- Closes the wiring box of a toy boat and gives a child three places to join bare leads by colour.
- Datum: the box's rim, at the middle of its front edge; x aft, y starboard.
- Box: 46 mm wide, 22.9 from front edge to cell bay. Pegs of 2.4 mm, 2.7 high, at x = 3.4, y = ±18.5 and x = 19.6, y = ±12.
- Switch: centred at x = 13.8 behind the port wall, top 4.8 below the rim. The wall's 8.6 mm window is open up to the rim; the lever comes out through it, its top 5.8 below the rim. The switch must not lift.
- Three brass eyelets: 3.5 mm shank, 5.2 flange, ends rolled over to 4.5. No bare metal may be bridged from outside.
- Pressed-in caps, 7.8 mm across.
- Up to three 1 mm leads per joint; three leads also leave the box at its front.
- Fitted once, in the factory. 100,000 a year.

The joints must be easy for small fingers and hard to bridge. Three round sockets stand 8 mm high at 12.5 mm pitch, which leaves 4.7 mm between caps. Each eyelet sits sunk, its flange 1 mm below the socket's rim, so a cap resting on the rim covers it. A notch 3.4 mm wide and 1 deep lets three leads in side by side under the cap. A wider bore from below gives the setting punch room to roll the eyelet over a 2.8 mm land.

The plate is 1.3 mm ABS, injection moulded, with 2.65 mm holes over the pegs; solvent cement then holds it to the ABS box.

Two details serve the switch. A tongue 8.4 mm wide closes the window above the lever, and a rib stops 0.25 mm over the body, so it cannot lift out. The box's own leads leave through a 6 mm notch in the front edge.

CAD program (FreeCAD, mm):

```python
"""Terminal lid. z = 0 is the box's rim, but x = 0 lies 29.8 aft of its front edge; BOX_H and SWITCH_Z are heights over the box's bottom."""

from math import radians, tan

import FreeCAD as App
import Part
from FreeCAD import Vector

DRAFT = 0.6  # where a feature states no other; the sockets have 1
SHUT_OFF = 3  # on the sides of notches and windows
RIB_T = 1
HOLDER_R = 3.5
BAY_HALF = 6.9
BAY_WALL = 1.3
BOX_FRONT, BOX_HALF, BOX_H = -29.8, 23, 15
LID_T = 1.3
LID_PEGS = [(-26.4, -18.5), (-26.4, 18.5), (-10.2, -12), (-10.2, 12)]
LID_PEG_D = 2.4
LID_NOTCH_W, LID_NOTCH_L, LID_PEG_PLAY = 6, 3.2, 0.25
TERMINAL_X, TERMINAL_PITCH, TERMINAL_D, TERMINAL_H = -22.2, 12.5, 7.6, 8
LEAD_WAY_W = 3.4  # each socket's rim is notched for three leads
EYELET_D = 3.5
EYELET_WALL = 0.3
EYELET_FLANGE_D = 5.2
EYELET_ROLL_D = 4.5
EYELET_SEAT = 2.8
SWITCH_X = -16
SWITCH_Z = 8.2
SWITCH_W = 4
SWITCH_H = 5
SWITCH_WINDOW = 8.6
SWITCH_WINDOW_H = 3.8
WIRE_D = 1
SWITCH_FACE, SWITCH_SILL = -BOX_HALF + BAY_WALL + 0.15, SWITCH_Z - SWITCH_WINDOW_H / 2
TERMINAL_Y = (TERMINAL_PITCH, 0, -TERMINAL_PITCH)  # red, blue, black
TERMINAL_TOP = LID_T + TERMINAL_H
EYELET_Z = TERMINAL_TOP - WIRE_D - EYELET_WALL  # the flange lies a lead's thickness under the cap


def lean(height, draft=DRAFT):
    """How far a drafted wall moves in over that height."""
    return abs(height) * tan(radians(draft))


def about(middle, size):
    return middle - size / 2, middle + size / 2


def block(x, y, z, draft=DRAFT):
    """A drafted block that spans x and y at z[0], which narrows by its draft toward z[1]."""
    d = lean(z[1] - z[0], draft)
    foot = (x[0], x[1], y[0], y[1])
    tip = (x[0] + d, x[1] - d, y[0] + d, y[1] - d)
    low, high = (foot, tip) if z[0] < z[1] else (tip, foot)
    # a wedge tapers along its y, so it is stood up about the x axis
    wedge = Part.makeWedge(low[0], min(z), -low[3], -high[3], high[0],
                           low[1], max(z), -low[2], -high[2], high[1])
    return wedge.rotated(Vector(0, 0, 0), Vector(1, 0, 0), 90)


def post(d, z, draft=DRAFT):
    """A round boss or hole of diameter d at z[0], which narrows by its draft toward z[1]."""
    base, axis, height = Vector(0, 0, z[0]), Vector(0, 0, z[1] - z[0]), abs(z[1] - z[0])
    if draft:
        return Part.makeCone(d / 2, d / 2 - lean(height, draft), height, base, axis)
    return Part.makeCylinder(d / 2, height, base, axis)


switch_top = SWITCH_Z + SWITCH_W / 2 - BOX_H

lid = Part.makeBox(-BAY_HALF - BOX_FRONT - 0.2, 2 * BOX_HALF, LID_T, Vector(BOX_FRONT, -BOX_HALF, 0))
corners = [e for e in lid.Edges
           if abs(e.CenterOfMass.x - BOX_FRONT) < 0.01 and abs(e.CenterOfMass.z - LID_T / 2) < 0.01]
lid = lid.makeFillet(HOLDER_R, corners)
for x, y in LID_PEGS:
    lid = lid.cut(Part.makeCylinder((LID_PEG_D + LID_PEG_PLAY) / 2, LID_T + 2, Vector(x, y, -1)))

lid = lid.cut(block(about(BOX_FRONT, 2 * LID_NOTCH_L), about(0, LID_NOTCH_W), (LID_T, 0), draft=3))  # the box's own leads come out here
lid = lid.fuse(block(about(SWITCH_X, SWITCH_WINDOW - 0.2), (-BOX_HALF, SWITCH_FACE), (0, SWITCH_SILL + SWITCH_WINDOW_H - BOX_H), draft=SHUT_OFF))  # closes the window over the switch
lid = lid.fuse(block(about(SWITCH_X, RIB_T + 0.2), (-BOX_HALF + 1, SWITCH_FACE + SWITCH_H - 1), (0, switch_top + 0.25)))  # holds the switch down

for y in TERMINAL_Y:
    place = Vector(TERMINAL_X, y, 0)
    lid = lid.fuse(post(TERMINAL_D, (LID_T, TERMINAL_TOP), 1).translated(place))
    for tool in (
        post(EYELET_FLANGE_D + 0.2, (TERMINAL_TOP, EYELET_Z)),
        block((-TERMINAL_D, 0), about(0, LEAD_WAY_W), (TERMINAL_TOP, TERMINAL_TOP - WIRE_D), draft=3),
        post(EYELET_D + 0.15, (EYELET_Z, 0), 0),
        post(EYELET_ROLL_D + 0.6, (0, EYELET_Z - EYELET_SEAT), 1),  # room for the setting punch
    ):
        lid = lid.cut(tool.translated(place))

result = lid.removeSplitter()
Part.show(result)
```
